Working end of a tile cutter's hand lever. Datum: its pivot; "behind" is toward the user, along the rod.

- Pivot: 5.92 mm pin between cheeks 15 mm apart.
- Rod: 11.52 mm end, axis 36 mm above, ending 25.5 mm behind. Held permanently against 120 N at the knob, 329.5 mm behind.
- Scoring wheel, 15 x 6 x 1.5 mm: centre 10 mm behind, 28 mm below. Its axle has a 5.9 mm shank and a 4 mm tail; the shoulder between them bears 0.8 mm past the middle plane.
- Breaker foot: hinged on a 5.9 mm screw 44.5 mm behind, 18.5 mm below, in a fork 8.4 mm wide with a 0.7 mm washer gap each side. It returns 744 N.
- Lowest position: rod 7.5° above level, stopped under a carriage bridge 15.5 mm above the pivot, from 4 to 31 mm ahead.
- Rails leave 27 mm between them; their tops are 25 mm above the pivot.
- 40,000 a year.

Five interfaces at fixed offsets make this a die casting in A380, with the cross holes drilled parallel in one holding.

- **Rod:** a 22 mm barrel, bored 11.5 mm and 28 mm deep, takes the rod 0.02 mm tight. At the lever's lowest position it stays 3 mm above the rails, and the plate passes between them.
- **Plate:** 13 mm thick, pocketed from both sides to a 3 mm web, which saves mass and keeps the walls even.
- **Fin:** below, the plate thins to 7 mm, which leaves the foot's washers their gaps.
- **Wheel:** a 1.6 mm slot gives the wheel 0.1 mm of side play. One side is drilled 6 mm for the shank and the other 4.1 mm, so the shoulder has a face to bear on.
- **Eye:** 14.8 mm wide, to limit side play between the cheeks.
- **Heel:** a 9 mm thick nose of 4 mm radius meets the bridge 25 mm ahead of the pivot. With no tile it takes 120 x 322 / 25, or about 1,540 N.

CAD program (build123d, mm):

```python
"""Lever head."""

from build123d import *

DRAFT, CORE_DRAFT, POCKET_DRAFT = 1.5, 2, 4
STOCK = 0.2  # left by a core at the mouth of a machined hole
PIVOT_D = 6
ROD_Z = 36
BARREL_X0, BARREL_X1, BARREL_OD = -53.5, -22, 22
SEAT_D = 11.5
ROD_IN_HEAD = 28
PLATE_X0, PLATE_X1, PLATE_Z0, PLATE_KNEE, PLATE_T = -51.5, -24, -9, 14, 13
RIB_W, WEB_T, POCKET_TOP = 4, 3, 23
FIN_Z, FIN_T = -25, 7
EYE_R, EYE_W = 7, 14.8
WHEEL_AT, WHEEL_BOSS_R = (-10, -28), 6
FOOT_AT = (-44.5, -18.5)
HEEL, HEEL_R, HEEL_T = [(3, -5), (44, 24.5), (-12, 9)], 4, 9  # a triangle with a round nose, between the carriage's cheeks
SLOT_W, SLOT_R, SLOT_DEPTH = 1.6, 20, 8.5  # sawn for the wheel
SHANK_HOLE = 6
TAIL_HOLE = 4.1
LEVER_HOLES = [((0, 0), PIVOT_D), (WHEEL_AT, TAIL_HOLE), (FOOT_AT, SHANK_HOLE)]


def make_core(mouth, way, d, depth, draft=CORE_DRAFT):
    """A tapered core pin that leaves stock in a hole of diameter d."""
    with BuildPart() as core:
        with BuildSketch(Plane(mouth, z_dir=way)):
            Circle(d / 2 - STOCK)
        extrude(amount=depth, taper=draft)
    return core.part


def make_barrel_core():
    return make_core((BARREL_X0, 0, ROD_Z), (1, 0, 0), SEAT_D, ROD_IN_HEAD, DRAFT)


def make_fin_relief():
    """What thins one side of the lever head below, where the wheel and the foot hang."""
    with BuildPart() as relief:
        with BuildSketch(Plane.XZ.offset(PLATE_T / 2)) as outline:
            Polygon((PLATE_X0 - 10, PLATE_Z0), (PLATE_X1, PLATE_Z0), (-EYE_R, -RIB_W), (0, 1 - EYE_R), (2 * EYE_R, 1 - EYE_R),
                    (2 * EYE_R, 2 * FIN_Z), (PLATE_X0 - 10, 2 * FIN_Z), align=None)
            fillet(outline.vertices(), 5)
        extrude(amount=(FIN_T - PLATE_T) / 2, taper=15)
        fillet(relief.faces().sort_by(Axis.Y)[-1].edges(), 1)
    return relief.part


def make_lever_head_casting():
    with BuildPart() as head:
        # one half of the plate, with the pivot's eye and the wheel's boss
        with BuildSketch(Plane.XZ) as outline:
            Polygon((PLATE_X0, ROD_Z), (PLATE_X0, FIN_Z), (WHEEL_AT[0], FIN_Z), (WHEEL_AT[0] + 3, WHEEL_AT[1] + 3), (3, -3),
                    (0, EYE_R - 1), (PLATE_X1, PLATE_KNEE), (PLATE_X1, ROD_Z), align=None)
            fillet(outline.vertices().filter_by_position(Axis.Y, FIN_Z - 1, PLATE_KNEE + 1).filter_by_position(Axis.X, PLATE_X0 - 1, PLATE_X1 + 1), 6.5)
            Circle(EYE_R)
            with Locations(WHEEL_AT):
                Circle(WHEEL_BOSS_R)
            fillet(outline.vertices().filter_by(lambda v: v.X > WHEEL_AT[0] - WHEEL_BOSS_R - 1 and not any(abs(v.Y - z) < 1e-6 for z in (0, WHEEL_AT[1]))), 3)
        extrude(amount=PLATE_T / 2, taper=DRAFT)
        face = Plane.XZ.offset(PLATE_T / 2)
        add(make_fin_relief(), mode=Mode.SUBTRACT)
        # the heel meets the carriage's bridge, so that with the foot swung back the wheel stays off the ridge and the knob off the rails
        with BuildSketch(Plane.XZ) as heel:
            Polygon(*HEEL, align=None)
            fillet(heel.vertices().sort_by(Axis.X)[-1], HEEL_R)
        extrude(amount=HEEL_T / 2, taper=DRAFT)
        fillet(head.faces(Select.LAST).filter_by(Plane.XZ).sort_by(Axis.Y)[0].edges(), 0.8)
        # pocket
        with BuildSketch(face) as pocket:
            x0, x1, z0 = PLATE_X0 + RIB_W, PLATE_X1 - RIB_W, PLATE_Z0 + RIB_W
            Polygon((x0, POCKET_TOP), (x0, z0), (PLATE_X1, z0), (-EYE_R, -1), (-EYE_R, RIB_W + 1), (x1, PLATE_KNEE - RIB_W + 1.5), (x1, POCKET_TOP), align=None)
            fillet(pocket.vertices(), 2.5)
        extrude(amount=(WEB_T - PLATE_T) / 2, taper=POCKET_DRAFT, mode=Mode.SUBTRACT)
        fillet(head.faces().filter_by(Plane.XZ).sort_by(Axis.Y)[-2].edges(), 1)
        with BuildSketch(face):
            Circle(EYE_R - 1)
        extrude(amount=(EYE_W - PLATE_T) / 2, taper=20)
        for (x, z), d in LEVER_HOLES:
            add(make_core((x, -EYE_W / 2, z), (0, 1, 0), d, EYE_W / 2), mode=Mode.SUBTRACT)
        mirror(about=Plane.XZ)
        # barrel for the rod
        with BuildSketch(Plane.XY.offset(ROD_Z)) as barrel:
            Polygon((BARREL_X0, 0), (BARREL_X1, 0), (BARREL_X1 - 0.7, BARREL_OD / 2), (BARREL_X0, BARREL_OD / 2), align=None)
            fillet(barrel.vertices().group_by(Axis.Y)[-1].sort_by(Axis.X)[-1], 2)
        revolve(axis=Axis((0, 0, ROD_Z), (1, 0, 0)))
        add(make_barrel_core(), mode=Mode.SUBTRACT)
    return head.part


with BuildPart() as head:
    add(make_lever_head_casting())
    for at, d in LEVER_HOLES:
        with Locations(Plane.XZ), Locations(at):
            Hole(d / 2)
    with Locations(Plane.XZ.offset(FIN_T / 2)), Locations(WHEEL_AT):
        Hole(SHANK_HOLE / 2, FIN_T / 2)
    with BuildSketch(Plane.XZ):
        with Locations((WHEEL_AT[0], WHEEL_AT[1] + SLOT_DEPTH - SLOT_R)):
            Circle(SLOT_R)
    extrude(amount=SLOT_W / 2, both=True, mode=Mode.SUBTRACT)
    with Locations(Plane((BARREL_X0, 0, ROD_Z), z_dir=(-1, 0, 0))):
        Hole(SEAT_D / 2, ROD_IN_HEAD)

result = head.part
```
